One gear in a robot's wrist drive turns on a ball bearing, and this fixed axle carries that bearing. It also has to set the gear's play. Distances run from the forearm's machined face.

- Seat in the aluminium forearm: 16 mm H7, 6.5 mm deep, with a 0.5 mm chamfer at its mouth and an M8 thread behind it.
- Bearing: 17 × 40 × 12 mm, from 3 to 15 mm outward, with a 17 × 24 × 3 mm spacer ring under it. Only its inner ring, 24 mm across, may be clamped.
- The seat's axis lies 0.2 mm to the side of the bearing's middle position, square to the line through the neighbouring gears.
- At assembly the bearing must move at least 0.15 mm each way along that line, then stay put.
- Peak load: 4,570 N across the axle at the bearing's middle, 9 mm out.
- A cover lies at 27 mm.
- The gear reaches out to 22 mm round the axle's end, and its circlip leaves an opening of 30.9 mm for a spanner.
- 1,500 a year.

Slots or shims would set the play, but a slot can slip and shims take trial and error. Here the journal is ground 0.2 mm off the pilot's centre. A quarter turn either way moves the bearing 0.2 mm along the line, and a socket spanner on the 19 mm hexagon does it with the gear in place.

The pilot is 15.98 mm across and 6 mm long. The journal is 16.99 mm, an easy slide for the bearing, and 15 mm long, which is spacer plus bearing. Its chamfered inner end can sink 0.25 mm into the seat's mouth, so a bearing ring 0.12 mm under width, as the trade allows, is still clamped. A 22 mm head, 4 mm thick, presses only on the inner ring.

A 9 mm bore lets an M8 screw pull head, ring and spacer against the forearm, which locks the setting. With a 5 mm low head it ends at 24 mm, under the cover.

Bending at the face is 4,570 × 9 = 41 N m. On the bored pilot's 360 mm³ that's 114 MPa, easy for turned 42CrMo4.

The part in build123d (millimetres):

```python
"""Idler axle. z runs outward from the pilot's inner end, so the forearm's face is at z = 6; the pilot is centred on z, the journal 0.2 mm toward y."""

import math
from collections import namedtuple
from build123d import *

Z = Vector(0, 0, 1)
LEAD_IN = 0.5
SEAL_CONE = (2, 3.5)  # rise and length of the cone that leads a shaft into its lip seal, DIN 3760; this axle has none
PLAY = 0.04  # the pilot's diameter takes half of it, the journal's a quarter
BACKLASH, FINE_BACKLASH = 0.04, 0.01  # off each gear's teeth; the gears of this drive have the fine one


def polar(radius, angle):
    return radius * math.cos(math.radians(angle)), radius * math.sin(math.radians(angle))


def spaced(count, first=0):
    return [first + 360 * k / count for k in range(count)]


class Gear(namedtuple("Gear", "module teeth width shift backlash", defaults=[BACKLASH])):
    @property
    def tip(self):
        return self.module * (self.teeth + 2 + 2 * self.shift)

    def centres(self, mate):
        return self.module * (self.teeth + mate.teeth) / 2

    def meshes(self, mate, toward, turn=0):
        """The angle of a mate that lies in the direction toward."""
        return toward + 180 + (180 + (toward - turn) * self.teeth) / mate.teeth


BEND_PINION, BEND_IDLER, BEND_GEAR = (Gear(1.5, teeth, width, 0, FINE_BACKLASH) for teeth, width in ((20, 18), (66, 16), (70, 16)))
IDLER_THROW = 0.2
IDLER_BEARING = (17, 40, 12)
IDLER_GAP = 1
IDLER_SHOULDER = (BEND_IDLER.width - IDLER_BEARING[2]) / 2
IDLER_SHIM = IDLER_GAP + IDLER_SHOULDER
Turned = namedtuple("Turned", "outside inside track", defaults=[0])  # track: the diameter that enters a lip seal
IDLER_PILOT, IDLER_JOURNAL, IDLER_HEXAGON = 16, IDLER_BEARING[0] - PLAY / 4, (19, 3)
IDLER_PILOT_LENGTH, IDLER_JOURNAL_LENGTH, IDLER_HEAD = 6, IDLER_SHIM + IDLER_BEARING[2], (22, 4)
IDLER_AXLE_LENGTH = IDLER_PILOT_LENGTH + IDLER_JOURNAL_LENGTH + IDLER_HEAD[1]
IDLER_AXLE = Turned([(IDLER_PILOT - PLAY / 2, IDLER_PILOT_LENGTH), (17.5, IDLER_JOURNAL_LENGTH), IDLER_HEAD],
                    [(9, IDLER_AXLE_LENGTH)])  # before its journal is ground off centre
PLANES = {"x": (Plane.YZ, 1), "y": (Plane.XZ, -1), "z": (Plane.XY, 1)}


def belt(circles):
    """The face inside a belt round circles (x, y, r), anticlockwise; a negative r is a hollow bend."""
    ends = []
    for (ax, ay, ar), (bx, by, br) in zip(circles, circles[1:] + circles[:1]):
        a, b = Vector(ax, ay), Vector(bx, by)
        out = (b - a).normalized().rotate(Axis.Z, -math.degrees(math.acos((ar - br) / (b - a).length)))
        ends.append((a + out * ar, b + out * br))
    edges = []
    for (start, end), (following, _) in zip(ends, ends[1:] + ends[:1]):
        edges.append(Edge.make_line(start, end))
        if (following - end).length > 1e-6:
            edges.append(Edge.make_tangent_arc(end, end - start, following))
    return Face(Wire(edges))


def outline(corners):
    """The face inside corners (x, y, r), anticlockwise, each rounded by its r."""
    circles = []
    for before, (x, y, r), after in zip(corners[-1:] + corners, corners, corners[1:] + corners[:1]):
        corner = Vector(x, y)
        a, b = (Vector(*before[:2]) - corner).normalized(), (Vector(*after[:2]) - corner).normalized()
        centre = corner + (a + b).normalized() * (r / math.sin(math.acos(a.dot(b)) / 2))
        circles.append((centre.X, centre.Y, math.copysign(r, b.cross(a).Z)))
    return belt(circles)


def disc(r, x=0, y=0):
    return Face(Wire.make_circle(r, Plane((x, y, 0))))


def polygon(sides, across):
    return outline([(*polar(across / 2 / math.cos(math.pi / sides), a), 0) for a in spaced(sides, 180 / sides)])


def block(face, axis, start, end, draft=0, edge=0):
    """The face drawn along an axis from start to end, narrowing by draft, with the far edge rounded."""
    plane, sense = PLANES[axis]
    with BuildPart() as prism:
        extrude(face, abs(end - start), dir=Z, taper=draft)
        if edge:
            fillet(prism.edges().group_by(Axis.Z)[-1], edge)
    solid = prism.part.solid()
    solid = solid if (end - start) * sense > 0 else solid.mirror(Plane.XY)
    return solid.moved(plane.offset(start * sense).location)


def stepped(steps, sense, open_end=True, track=0):
    """(radius, z) along turned steps, with a chamfer on each outer corner and a cone on a seal's track; sense is 1 outside and -1 in a bore."""
    points, z = [], 0
    for k, (d, length) in enumerate(steps):
        def corner(neighbour, at, inward):
            free = neighbour is None or sense * (d - neighbour) > 3 * LEAD_IN
            if free and abs(d - track) < LEAD_IN:
                return [(track / 2 - SEAL_CONE[0], at), (d / 2, at + inward * SEAL_CONE[1] * (1 + (d - track) / 2 / SEAL_CONE[0]))]
            return [(d / 2 - sense * LEAD_IN, at), (d / 2, at + inward * LEAD_IN)] if free else [(d / 2, at)]
        following = steps[k + 1][0] if k + 1 < len(steps) else None if open_end else 0
        points += corner(steps[k - 1][0] if k else None, z, 1) + corner(following, z + length, -1)[::-1]
        z += length
    return points


def length_of(steps):
    return sum(length for _, length in steps)


def spin(points, mode=Mode.ADD):
    """Revolves a section of (radius, z) about z."""
    revolve(Face(Wire.make_polygon([(r, 0, z) for r, z in points])), Axis.Z, mode=mode)


def turn(shape):
    length, depth = length_of(shape.outside), length_of(shape.inside)
    inside = stepped(shape.inside, -1, depth == length) + ([] if depth == length else [(0, depth), (0, length)])
    spin(stepped(shape.outside, 1, track=shape.track) + inside[::-1])


(across, height), ends = IDLER_HEXAGON, [length_of(IDLER_AXLE.outside[:k]) for k in (1, 2, 3)]
with BuildPart() as axle:
    turn(IDLER_AXLE)
    add(block(disc(across) - disc(IDLER_JOURNAL / 2, 0, IDLER_THROW), "z", *ends[:2]), mode=Mode.SUBTRACT)
    add(block(disc(across) - polygon(6, across), "z", ends[2] - height, ends[2]), mode=Mode.SUBTRACT)

result = axle.part
```
